Design the floor board of a tall display cabinet for dry rooms; 3,000 a year. From the centre of its upper face (x right, y rearwards), two posts, 35 x 60 mm, stand at (±147.5, -135), with end holes for a 5 mm confirmat screw, its countersunk head 7 mm wide, at y -130 and an 8 x 30 mm dowel at y -155, which goes 20 mm into the post. A back, 328 x 15 mm, stands at y 157.5, with the same screws at x ±90 and dowels at x ±58. Glass side panes at x ±156 run from y -113.7 to 156.3; their feet stand 3.3 mm below the upper face in plastic channels 6.4 mm wide with a 1.2 mm web. Below, legs at (±137.5, ±125) each bring two M6 bolts, 32 mm apart along y, which reach 10 mm in and pull up to 590 N each. The board carries 7 kg of objects, and its upper face is on show.

The upper face is on show and the lower one takes the legs, so every hole for a leg must stop inside the board. I choose 15 mm melamine-faced MDF, routed to 329 x 329; 0.5 edge bands make it 330.

The leg bolts need metal threads. Blind holes, 8 x 12, take screw-in M6 inserts 11 long and leave 3 of board above. I estimate that an insert holds about 1,300 N against the 590 asked, which is to be tested.

The pane grooves are 6.8 wide for the 6.4 channel, and 4.5 deep for 3.3 of glass and the 1.2 web. Their round ends lie beyond the pane's edges, so its square corners fit. A lip of 5.1 remains outside each groove.

Dowel holes are 8 x 10. The screws pass through 5.5 holes, countersunk from below to 7.4 so that no head stands proud under a leg.

The part in CadQuery (millimetres):

```python
"""Bottom."""

import cadquery as cq

WIDTH = 330
BOTTOM_T = 15
DEPTH = 330
BACK_T = 15
STOCK_W, STOCK_D = 35, 60  # one wrapped moulding for posts and legs
LEG_INSET = 10
BAND_T = 0.5
SIDES = (-1, 1)
POST_X, POST_Y = (WIDTH - STOCK_W) / 2, -(DEPTH - STOCK_D) / 2
LEG_X, LEG_Y = POST_X - LEG_INSET, -POST_Y - LEG_INSET
BACK_FACE_Y = DEPTH / 2 - BACK_T
SCREW_HEAD = 7
SCREW_SUNK = 0.2
CLEAR_D = 5.5
SINK_D = SCREW_HEAD + 2 * SCREW_SUNK
DOWEL_D = 8
DOWEL_IN_PANEL = 10
POST_SCREW_Y, POST_DOWEL_Y, BACK_SCREW_X, BACK_DOWEL_X = -130, -155, 90, 58
SCREWS = [(s * x, y) for x, y in ((POST_X, POST_SCREW_Y), (BACK_SCREW_X, BACK_FACE_Y + BACK_T / 2)) for s in SIDES]
DOWELS = [(s * x, y) for x, y in ((POST_X, POST_DOWEL_Y), (BACK_DOWEL_X, BACK_FACE_Y + BACK_T / 2)) for s in SIDES]
LEG_PITCH = 32
INSERT_HOLE = DOWEL_D
INSERT_DEPTH = 12
LEGS = [(sx * LEG_X, sy * LEG_Y) for sy in SIDES for sx in SIDES]
LEG_BOLTS = [(x, y + s * LEG_PITCH / 2) for x, y in LEGS for s in SIDES]
PANE_W = 270
PANE_X = 156
CHANNEL_WALL = 1.2
GROOVE_W = 6.8
BOTTOM_GROOVE_DEPTH = 4.5
BACK_GROOVE_DEPTH = BACK_T / 2
PANE_Y = BACK_FACE_Y + BACK_GROOVE_DEPTH - CHANNEL_WALL - PANE_W / 2


def underside(thickness):
    """Workplane on the outer face, looking down. Its x runs towards -x, its y towards +y."""
    return cq.Workplane(cq.Plane(origin=(0, 0, -thickness), xDir=(-1, 0, 0), normal=(0, 0, -1)))


def panel(thickness, groove_depth):
    """The board with its pane grooves, dowel holes and screw holes. The grooved inner face lies at z = 0 and looks up."""
    return (
        cq.Workplane("XY")
        .rect(WIDTH - 2 * BAND_T, DEPTH - 2 * BAND_T)
        .extrude(-thickness)
        .pushPoints([(s * PANE_X, PANE_Y) for s in SIDES])
        .slot2D(PANE_W + GROOVE_W, GROOVE_W, 90)
        .cutBlind(-groove_depth)
        .pushPoints(DOWELS)
        .hole(DOWEL_D, DOWEL_IN_PANEL)
        .copyWorkplane(underside(thickness))
        .pushPoints([(-x, y) for x, y in SCREWS])
        .cskHole(CLEAR_D, SINK_D, 90)
    )


result = (
    panel(BOTTOM_T, BOTTOM_GROOVE_DEPTH)
    .copyWorkplane(underside(BOTTOM_T))
    .pushPoints([(-x, y) for x, y in LEG_BOLTS])
    .hole(INSERT_HOLE, INSERT_DEPTH)
)
```
